- Holds the cable couplers, air unions and one cable clip inside a robot's elbow, where the wiring is parted for service.
- Datum: the rear face of a motor plate, x rearward, heights from the roll axis.
- Plate: two M4 threads, 33 mm apart, 5.9 mm below the axis.
- A 12 mm cable bundle runs forward along the axis, past the plate. An 11 mm clip on an 8 mm spacer grips it there; the loop's centre is 13.8 mm beside its screw and 15.8 mm above the spacer's foot.
- The motor lies below, its top 25.9 mm under the axis.
- Four couplers: windows 12.7 × 10.7 mm in 2 mm sheet, flanges 12.5 mm high, 16 mm standing out rearward. Two M8 air unions.
- The housing opens at x = 79. Everything slides in there, under a boss 19.5 mm above the axis.
- Loads: hand force on plugs, twist of the bundle.
- Dry. 300 a year.

The couplers latch in 2 mm sheet, so the whole bracket is 2 mm S235, laser-cut, bent twice, deburred and zinc plated.

It is a U, 48 mm wide. The front leg screws to the motor plate, and a half-round notch of 11 mm radius lets the bundle pass on the axis. The floor runs 16 to 18 mm below the axis, about 8 mm above the motor. The clip's hole stands 13.8 mm to one side, so its loop lies on the axis.

The rear leg stands at x = 53 to 55, and the couplers end at 71, inside the housing's opening. They sit in two rows 13.5 mm apart, which leaves 1 mm between their flanges. The unions take the space between the columns. The leg ends 17.5 mm above the axis and passes 2 mm under the boss.

CAD program (CadQuery, mm):

```python
"""Coupler bracket. The motor plate's rear face is x = -27, +X looks rearward, and the roll axis, J4, runs at y = 0, z = 60. Two ears on the J4 motor plate, a tray for the clip, and a wall for the couplers at which the harness is parted, so that the J4 belt can be changed."""

import math
import cadquery as cq

ELBOW_OFFSET = 60
M = {4: dict(pitch=0.7, clear=4.5, head=7, high=4, key=3)}
COUPLER = dict(wide=12.5, high=10.5, long=24, mouth=16, sheet=2, flange=1, barb=0.5, play=0.2)  # an in-line socket for a lead plug, which latches in a window in sheet; mouth: how far it stands out
UNION = dict(m=8, thread=8, collar=3, tail=15, hole=8.4, nut=4)  # a bulkhead union with a push-in end on each side
CLIP = dict(wide=12, over=14.4, ring=2.3, legs=1.8, hole=5.3, m=4, engaged=4.2)  # rubber-lined P-clips
WRIST_CLIP = 11


def belt_drive(pitch, width, small, large, teeth, angle):
    """A toothed belt on two pulleys. The motor stands at `angle` from the driven axis, as far off as the belt's length allows."""
    r1, r2, span = large * pitch / math.tau, small * pitch / math.tau, teeth * pitch / 2
    for _ in range(20):
        lean = math.asin((r1 - r2) / span)
        span = (teeth * pitch - r1 * (math.pi + 2 * lean) - r2 * (math.pi - 2 * lean)) / (2 * math.cos(lean))
    return dict(pitch=pitch, width=width, small=small, large=large, teeth=teeth, angle=angle, span=span, lean=lean, wide=width + 3,
                u=span * math.cos(math.radians(angle)), v=span * math.sin(math.radians(angle)))


BELT_4 = belt_drive(3, 9, 24, 40, 63, -90)
PLATE_4 = dict(level=-33, thick=6, tail=[(-16.5, -40), (16.5, -40)])
BRACKET = dict(half=24, tray=42, ears=60, notch=11, wall=26, top=77.5, radius=2, clip=(-14, 8))  # for the couplers; clip: where it stands, and its spacer
ELBOW_COUPLERS, ELBOW_UNIONS = [(y, z) for y in (-15.5, 15.5) for z in (55.5, 69)], [(0, 54), (0, 69.5)]  # power and signal of J5 and J6, and the air

J4_MOTOR = (PLATE_4["level"] + PLATE_4["thick"], 0, ELBOW_OFFSET + BELT_4["v"])  # the middle of its flange
WINDOW = (COUPLER["wide"] + COUPLER["play"], COUPLER["high"] + COUPLER["play"])
BRACKET_SCREWS = [(u, J4_MOTOR[2] - v) for u, v in PLATE_4["tail"]]
BRACKET_CLIP = (BRACKET["clip"][0], -11 - WRIST_CLIP / 4, BRACKET["tray"] + COUPLER["sheet"])  # so that its loop lies on the J4 axis

t, front = COUPLER["sheet"], J4_MOTOR[0]
tray, ears, wall, top = BRACKET["tray"], BRACKET["ears"], BRACKET["wall"], BRACKET["top"]
inner, outer = BRACKET["radius"], BRACKET["radius"] + t

bracket = (
    cq.Workplane("XZ")
    .moveTo(front, ears)
    .lineTo(front, tray + outer)
    .tangentArcPoint((outer, -outer))
    .lineTo(wall + t - outer, tray)
    .tangentArcPoint((outer, outer))
    .lineTo(wall + t, top)
    .lineTo(wall, top)
    .lineTo(wall, tray + t + inner)
    .tangentArcPoint((-inner, -inner))
    .lineTo(front + t + inner, tray + t)
    .tangentArcPoint((-inner, inner))
    .lineTo(front + t, ears)
    .close()
    .extrude(BRACKET["half"], both=True)
)

ear_cuts = (
    cq.Workplane("YZ", origin=(front, 0, 0))
    .pushPoints([(0, ears)]).circle(BRACKET["notch"])
    .pushPoints(BRACKET_SCREWS).circle(M[4]["clear"] / 2)
    .extrude(t)
)
wall_cuts = (
    cq.Workplane("YZ", origin=(wall, 0, 0))
    .pushPoints(ELBOW_COUPLERS).rect(*WINDOW)
    .pushPoints(ELBOW_UNIONS).circle(UNION["hole"] / 2)
    .extrude(t)
)
clip_hole = cq.Workplane("XY", origin=BRACKET_CLIP).circle(M[CLIP["m"]]["clear"] / 2).extrude(-t)

result = bracket.cut(ear_cuts).cut(wall_cuts).cut(clip_hole)
```
